- Drives a robot's wrist: the last wheel of a belt drive, 3.6:1 from a 20-tooth GT2 pinion. Peak torque 2 N m, either way.
- Distances are along the wrist axis, from the outer face of the wrist's ball bearing.
- Pivot: 24.99 mm journal, ending at 12 mm. Two 3 x 3 x 8 mm keys lie opposite each other at its end and stand 1.2 mm out of it. Their seats are open at the end, so that they can be driven in after the pulley is on.
- Bearing: the inner ring's rim is 28.8 mm across; the outer ring must stay free.
- Forearm: its outside lies at 3.4 mm, with a 33 mm opening round the pivot.
- Belt: 6 mm wide, from 5 to 11 mm.
- Outer belt flange: a separate disc, put on after the belt with four 2.9 mm self-tapping screws on radius 16.
- A warm motor sits close by; nothing on the pivot's end stops the pulley from sliding off.
- 60 a year.

For 3.6:1 the pulley has 72 teeth, 45.3 mm over the tips. The toothed part runs from 4 to 12 mm, so it clears the forearm by 0.6 mm and leaves 1 mm on each side of the belt. A land of 28.8 mm diameter reaches in through the opening and rests on the bearing's inner ring only.

Torque goes through the two keys. At 2 N m each carries 2000 / (2 x 13.1) = 76 N on 1.2 x 5 mm of straight flank, 13 MPa, which PETG bears.

The bore is 24.9 mm, 0.09 mm tight, because plastic grows more than the aluminium pivot when warm and the grip must remain. The pulley is warmed to 55 °C and pushed on before the keys, as its land has no keyways and cannot pass them. How well it holds over years is still to be tested.

It is printed solid with its outer face down and teeth upright, then bored. That costs little at 60 a year and allows a bore that no catalogue pulley has.

The part in CadQuery (millimetres):

```python
"""Wrist pulley. Y runs outward along the wrist axis; the bearing's outer face lies at Y = 35."""

import math
import cadquery as cq


def polar(r, *angles):
    return [(r * math.cos(math.radians(a)), r * math.sin(math.radians(a))) for a in angles]


DIAGONALS = (45, 135, 225, 315)
BEARINGS = {  # bore, outside, width, inner ring's rim
    "608": (8, 22, 7, 12.5), "623": (3, 10, 4, 5.2), "624": (4, 13, 5, 6.9), "685": (5, 11, 5, 6.9), "688": (8, 16, 5, 10.6),
    "698": (8, 19, 6, 11.5), "6802": (15, 24, 5, 17.9), "6803": (17, 26, 5, 19.9), "6805": (25, 37, 7, 28.8), "6816": (80, 100, 10, 86)}
GT2 = (2, 0.254, 0.8, 1.2, 1.2, 0.65)
KEYWAY = {2: 1, 3: 1.4}
WHEEL_TEETH = 72
PULLEY5_Y = (35, 39, 47)
KEY5 = (3, 8)
FLANGE5_R = 16
FLANGE5_TURN = 26
PULLEY5_BORE = BEARINGS["6805"][0] - 0.1  # the pulley is pushed on at 55 C, and stays tight on its pivot beside the warm tool motor
FLANGE5_SCREWS = polar(FLANGE5_R, *(a + FLANGE5_TURN for a in DIAGONALS))


def station(at):
    """The sketch plane square to the wrist axis: (x, z), facing -Y."""
    return cq.Workplane("XZ", origin=(0, at, 0))


def tip_radius(form, teeth):
    return teeth * form[0] / (2 * math.pi) - form[1]


def toothed(form, teeth, start, end):
    """A ring of timing-belt teeth."""
    depth, top = form[2:4]
    tip = tip_radius(form, teeth)
    return (
        station(start)
        .circle(tip)
        .extrude(start - end)
        .polarArray(tip, 0, 360, teeth)
        .slot2D(2 * depth, top)
        .cutBlind(start - end)
    )


(land, start, end), (key, length) = PULLEY5_Y, KEY5
reach = BEARINGS["6805"][0] / 2 + KEYWAY[key]

pulley = toothed(GT2, WHEEL_TEETH, start, end)
pulley = pulley.union(station(start).circle(BEARINGS["6805"][3] / 2).extrude(start - land))
pulley = (
    pulley.copyWorkplane(station(land))
    .circle(PULLEY5_BORE / 2)
    .cutBlind(land - end)
    .faces("<Y")
    .edges(cq.selectors.RadiusNthSelector(0))
    .chamfer(0.4)
)
pulley = (
    pulley.copyWorkplane(station(end))
    .pushPoints(FLANGE5_SCREWS)
    .circle(2.3 / 2)
    .cutBlind(end - (start + 0.8))
)
pulley = pulley.copyWorkplane(station(end)).rect(2 * reach, key).cutBlind(length)  # two keyways

result = pulley
```
